Two flat steel legs of a pair of dividers rock about this piece and must stay in one plane. Each leg is 2.80 to 2.81 mm thick over its plating and has an arc seat of 5.0 mm diameter in its inner edge. The seats face each other across the common centre. Spring and screw press each seat inward with up to 83 N; a user who forces the tool shut makes it 260 N. Each leg swings through 28 degrees. The points are 130 mm from the centre and may be dragged across the legs' plane with 2 N. The spring's ends pass 6.2 mm from the centre, above and below the legs. 6,000 are needed a year, for greased indoor use.

A grooved spool does both jobs: its waist is the bearing and its flanges guide the legs. The waist is 4.94 mm in diameter, 0.06 mm under the seats, and the spring takes up that play. The pressure is low, 260 / (4.94 x 2.8) = 19 MPa even when forced, so free-cutting brass on greased steel will do, turned and grooved from bar in one chucking.

The flanges set how far a point can wander out of plane. The groove is 2.84 mm wide, gauged 0 to 0.015 mm over, which leaves 0.03 to 0.055 mm. A flange of 11.7 mm guides about 10.3 mm of each leg's length, so a point can move up to 0.055 x 130 / 10.3 = 0.69 mm. A larger flange would guide better but meet the spring's ends, which it now clears by 0.35 mm. Each flange is 1.5 mm thick, and the groove's rims have 0.15 mm chamfers that lead the legs in.

CAD program (OpenSCAD, mm):

```openscad
// Spool.

$fn = 96;

LEG_T = 2.8;
SEAT_D = 5;
PLAY = 0.06;  // between faces that run
FLANGE_D = 11.7;
FLANGE_T = 1.5;
WAIST_D = SEAT_D - PLAY;
GROOVE_W = LEG_T + 0.04;
LEAD_IN = 0.15;
EDGE = 0.3;

module flange_profile() {
    r = FLANGE_D / 2;
    translate([0, GROOVE_W / 2])
        polygon([
            [0, 0],
            [r - LEAD_IN, 0],
            [r, LEAD_IN],
            [r, FLANGE_T - EDGE],
            [r - EDGE, FLANGE_T],
            [0, FLANGE_T]
        ]);
}

module spool() {
    rotate_extrude() {
        // the waist runs on into the middle of each flange
        translate([0, -(GROOVE_W + FLANGE_T) / 2])
            square([WAIST_D / 2, GROOVE_W + FLANGE_T]);
        flange_profile();
        mirror([0, 1]) flange_profile();
    }
}

spool();
```
